The operator guides a lifting arm by a tubular handle whose four 25 mm tubes end at one level, with M8 threaded inserts in their feet: two uprights 300 mm apart, and two grip tubes 65 nearer the operator and 160 further out on each side. This part ties the four feet together from below; rubber sleeves of 35 mm outside diameter slide on to the grip tubes from that end and must be replaceable. A push of 400 N away from the operator on one grip, 350 above its foot on a tube 915 high, is the worst load; hands and knees touch the part, and 60 are needed a year.

The feet lie in one plane, so a single flat plate joins them and makes a closed frame of the handle. It is screwed on with four M8 screws, because the sleeves can only be changed once it is off. I cut it by laser from 8 mm S355, round the outer edges of both faces to 1 mm and then powder-coat it. Left as the laser cuts them, those edges would be sharp where hands and knees touch them.

The outline follows the tubes: a middle bar between the uprights and an arm slanting out to each grip, all about 35 mm wide. The ends have a radius of 17.5, the same as the sleeves, so nothing sticks out beyond the rubber to catch a sleeve or a knee. The inner corners have the same radius.

Of the 400 N, the foot takes 400 × 565 / 915 = 247 N. At the upright, 160 mm away, that bends the plate edgewise with 40 N m. Across the 9 mm hole the section modulus is 1,600 mm³, so the stress is 25 MPa.

The model, in CadQuery:

```python
"""Handle flat."""

import math
import cadquery as cq

HANDLE_FLAT_T = 8
HANDLE_FLAT_EDGE = 1  # rounding of the outer edges, which hands and knees touch
UPRIGHT_X = -270
UPRIGHT_HALF = 150
GRIP_X = -335
GRIP_HALF = 310
GRIP_D = 35
CLEAR = {5: 5.5, 6: 6.6, 8: 9, 10: 11, 12: 13.5, 16: 17.5, 20: 22}
BOTH = (-1, 1)


def belt(*wheels):
    """The outline of a belt laid anticlockwise round circles (x, y, radius); 0 is a corner, and a negative radius a hollow."""
    runs = []
    for (x0, y0, r0), (x1, y1, r1) in zip(wheels, wheels[1:] + wheels[:1]):
        way = math.atan2(y1 - y0, x1 - x0) + math.asin((r0 - r1) / math.hypot(x1 - x0, y1 - y0))
        out = cq.Vector(math.sin(way), -math.cos(way))
        runs.append((cq.Vector(x0, y0) + out * r0, cq.Vector(x1, y1) + out * r1))
    shape = cq.Workplane("XY").moveTo(runs[0][0].x, runs[0][0].y)
    for (_, end), (after, _) in zip(runs, runs[1:] + runs[:1]):
        shape = shape.lineTo(end.x, end.y)
        if (after - end).Length > 1e-6:
            shape = shape.tangentArcPoint((after.x, after.y), relative=False)
    return shape.close()


def handle_feet():
    return [(x, s * y) for s in BOTH for x, y in ((GRIP_X - UPRIGHT_X, GRIP_HALF), (0, UPRIGHT_HALF))]


grip, r = GRIP_X - UPRIGHT_X, GRIP_D / 2
flat = (
    belt((grip, -GRIP_HALF, r), (0, -UPRIGHT_HALF, r), (0, UPRIGHT_HALF, r), (grip, GRIP_HALF, r), (-2 * r, UPRIGHT_HALF - 8, -r), (-2 * r, 8 - UPRIGHT_HALF, -r))
    .extrude(HANDLE_FLAT_T)
    .faces("|Z").edges().fillet(HANDLE_FLAT_EDGE)  # before coating
    .faces(">Z").workplane(origin=(0, 0, 0))
    .pushPoints(handle_feet()).hole(CLEAR[8])
)

result = flat
```
